Sixty a year, one per drone: the hull frame behind the wing box. Coordinates are from the hull's centre line and datum height.

The ASA skin's inner face is 134 mm out at the datum and 141 mm down at the keel. A 1 mm strip, 20 mm wide, lines it at datum height on both sides. Two upright plates, 1.5 mm thick, meet the front face 100 mm out; each has a tab from 34 to 74 mm up and brings in 150 N of wing lift. A leg beam 164 mm long is bonded to the front face from 124 to 106 mm down and brings 300 N on landing.

Above, a longeron on each side has its lower face at 96 mm out and 102 mm up, rising outward at 40°. An antenna, 10 x 120 mm, stands upright on the rear face, 122 mm to the right and centred on the datum.

Wing and leg loads enter at different heights, so a closed ring serves better than separate brackets. It is routed from 2 mm ASA and grows with the skin.

The bottom is a plate from the keel to 88 mm down. It backs the leg beam's whole side and reaches 18 mm above it. A 20 mm bar closes the ring at the top, and two horns run up under the longerons, which hold them.

Each upright plate's tab stands in a slot of 41 x 1.8 mm. Its two bonded faces carry 150/(2 x 40 x 2) = 0.9 MPa. About 13 mm of plate remains between slot and opening.

The sides are cut straight just inside the seam strips, so the strips pass unbroken. Beside the datum the ring is about 19 mm wide, enough for the 10 mm antenna.

The part in CadQuery (millimetres):

```python
"""Rear frame."""

import math
import cadquery as cq

HULL_WALL = 1.0
FRAME_T = 2.0
THICK = 3.0
BOND = 0.06  # bond line on a face
DRAFT = 1.5
SIDES = (1, -1)  # left, right
HULL_ROWS = [
    (0, 42, -42, 42, 2, 2, 0),
    (25, 65, -60, 55, 2.3, 2.2, 0),
    (70, 91, -80, 69, 2.6, 2.5, 0),
    (150, 115, -101, 92, 2.9, 2.7, 0),
    (245, 133, -116, 123, 3.1, 2.9, 0),
    (395, 148, -131, 162, 3.1, 3, 0),
    (550, 154, -137, 187, 3.1, 3, 0),
    (700, 154, -140, 196, 2.9, 3, 0),
    (850, 152, -143, 190, 2.8, 3, 0),
    (1100, 143, -144, 168, 2.8, 3, 0),
    (1400, 124, -138, 140, 3, 3, 0),
    (1645, 104, -124, 115, 3.2, 3, 0),
    (1945, 77, -101, 80, 3.2, 3, -6),
    (2195, 50, -80, 37, 2.8, 2.8, -22),
    (2390, 33, -76, -13, 2.5, 3.2, -43),
    (2445, 27, -77, -26, 2.6, 3.4, -48),
    (2482, 20, -73, -37, 2.6, 3.4, -51),
]
REAR_SILL = (671, 150, 1467, 97, 40)  # s0, h0, s1, h1, lean
LEG_W = 56
LEG_STATIONS = (432, 1212)
BEAM = (164, LEG_W + 1, 18)
CARRIER_X, CARRIER_H, CARRIER_TAB = 100, (22, 92), (34, 74)
REAR_FRAME_S = LEG_STATIONS[1] + (BEAM[1] + FRAME_T + 2 * BOND) / 2
STRIP_INSIDE = 132.386  # how far the frame may reach at the joining strips


def sin(degrees):
    return math.sin(math.radians(degrees))


def cos(degrees):
    return math.cos(math.radians(degrees))


def blend(rows, at):
    """The row at that station, on curves that pass through the given rows and never overshoot them."""
    k = min(max(sum(row[0] <= at for row in rows) - 1, 0), len(rows) - 2)
    steps = [b[0] - a[0] for a, b in zip(rows, rows[1:])]
    t, out = (at - rows[k][0]) / steps[k], [at]
    for i in range(1, len(rows[0])):
        rates = [(b[i] - a[i]) / h for a, b, h in zip(rows, rows[1:], steps)]
        slopes = [rates[0], *(2 * p * q / (p + q) if p * q > 0 else 0 for p, q in zip(rates, rates[1:])), rates[-1]]
        out.append((1 - t) ** 2 * ((1 + 2 * t) * rows[k][i] + t * steps[k] * slopes[k])
                   + t * t * ((3 - 2 * t) * rows[k + 1][i] + (t - 1) * steps[k] * slopes[k + 1]))
    return out


def row_at(rows, at, inset=0):
    """The row at that station of a body that lies `inset` inside the one that the rows describe."""
    row, ahead, behind = (blend(rows, at + step) for step in (0, -0.5, 0.5))
    for i, inward in ((1, -1), (2, 1), (3, -1)):
        row[i] += inward * inset * math.hypot(1, behind[i] - ahead[i])
    return row


def quarter(row, up, side):
    """Points at even steps along a quarter of a section, from its widest line to its crown or keel."""
    _, half, bottom, top, above, below, mid = row
    rise, power = (top - mid, above) if up > 0 else (mid - bottom, below)
    lean = min(math.tan(math.radians(DRAFT)) * rise, 0.3 * half)
    turns = [(sin(k * 0.45) ** (2 / power), cos(k * 0.45) ** (2 / power) if k < 200 else 0) for k in range(201)]
    fine = [((half - lean * r) * c, rise * r) for r, c in turns]
    run = [0]
    for a, b in zip(fine, fine[1:]):
        run.append(run[-1] + math.dist(a, b))
    spots = [fine[0]]
    for k in range(1, 8):
        i = sum(length <= run[-1] * k / 8 for length in run) - 1
        t = (run[-1] * k / 8 - run[i]) / (run[i + 1] - run[i])
        spots.append([a + (b - a) * t for a, b in zip(fine[i], fine[i + 1])])
    return [cq.Vector(side * x, mid + up * z, 0) for x, z in (*spots, fine[-1])]


def arch(row, up):
    """The upper or lower half of a section's outline, from left to right."""
    lean = math.tan(math.radians(DRAFT))
    points = quarter(row, up, 1) + quarter(row, up, -1)[-2::-1]
    step = (points[1] - points[0]).Length
    tangents = [cq.Vector(-lean, rise, 0).normalized() * step for rise in (up, -up)]
    return cq.Edge.makeSpline(points, tangents=tangents, parameters=list(range(len(points))), scale=False)


def hull_x(station, height, inset=0):
    """Half the hull's width at that height."""
    _, half, bottom, top, above, below, mid = row_at(HULL_ROWS, station, inset)
    rise, power = (top - mid, above) if height > mid else (mid - bottom, below)
    return (half - math.tan(math.radians(DRAFT)) * abs(height - mid)) * (1 - (abs(height - mid) / rise) ** power) ** (1 / power)


def beside_sill(sill, station, x, up):
    """The height at x where a frame meets a sill's upper or lower face."""
    s0, h0, s1, h1, lean = sill
    start, end = (cq.Vector(hull_x(s, h), s, h) for s, h in ((s0, h0), (s1, h1)))
    along = (end - start).normalized()
    n = cq.Vector(cos(lean), 0, sin(lean)).cross(along).normalized()
    return start.z + (up * (THICK / 2 + BOND + abs(n.y) * FRAME_T / 2) - n.x * (x - start.x) - n.y * (station - start.y)) / n.z


def frame_outline(station, thickness, inset=HULL_WALL + BOND):
    """The hull's inside at a frame, drawn flat."""
    a, b = (row_at(HULL_ROWS, station + end * thickness / 2, inset) for end in (-1, 1))
    row = (0, min(a[1], b[1]), max(a[2], b[2]), min(a[3], b[3]), *row_at(HULL_ROWS, station)[4:])
    return cq.Wire.assembleEdges([arch(row, 1), arch(row, -1)])


def mirrored(corners):
    """Corners on the left, listed upward, and their mirror images."""
    return [*corners, *((-x, y, r) for x, y, r in corners[::-1])]


def rounded(corners):
    """A prism through corners (x, y, radius), thicker than the frame."""
    prism = (
        cq.Workplane("XY")
        .workplane(offset=-FRAME_T)
        .polyline([(x, y) for x, y, _ in corners])
        .close()
        .extrude(2 * FRAME_T)
    )
    for x, y, r in corners:
        if r:
            prism = prism.edges(cq.selectors.NearestToPointSelector((x, y, 0))).fillet(r)
    return prism


horn = [(x, beside_sill(REAR_SILL, REAR_FRAME_S, x, -1), 0) for x in (STRIP_INSIDE, 96)]
room = rounded(mirrored([(STRIP_INSIDE, -200, 0), *horn, (88, CARRIER_H[1], 4)]))

carrier_slots = (
    cq.Workplane("XY")
    .pushPoints([(side * CARRIER_X, sum(CARRIER_TAB) / 2) for side in SIDES])
    .slot2D(CARRIER_TAB[1] - CARRIER_TAB[0] + 1, 1.8, 90)
    .extrude(FRAME_T, both=True)
)

opening = rounded(mirrored([(98, -88, 26), (116, -10, 30), (86, 20, 20), (86, 72, 14)]))

result = (
    cq.Workplane("XY")
    .add(frame_outline(REAR_FRAME_S, FRAME_T))
    .toPending()
    .extrude(FRAME_T / 2, both=True)
    .intersect(room)
    .cut(carrier_slots)
    .cut(opening)
)
```
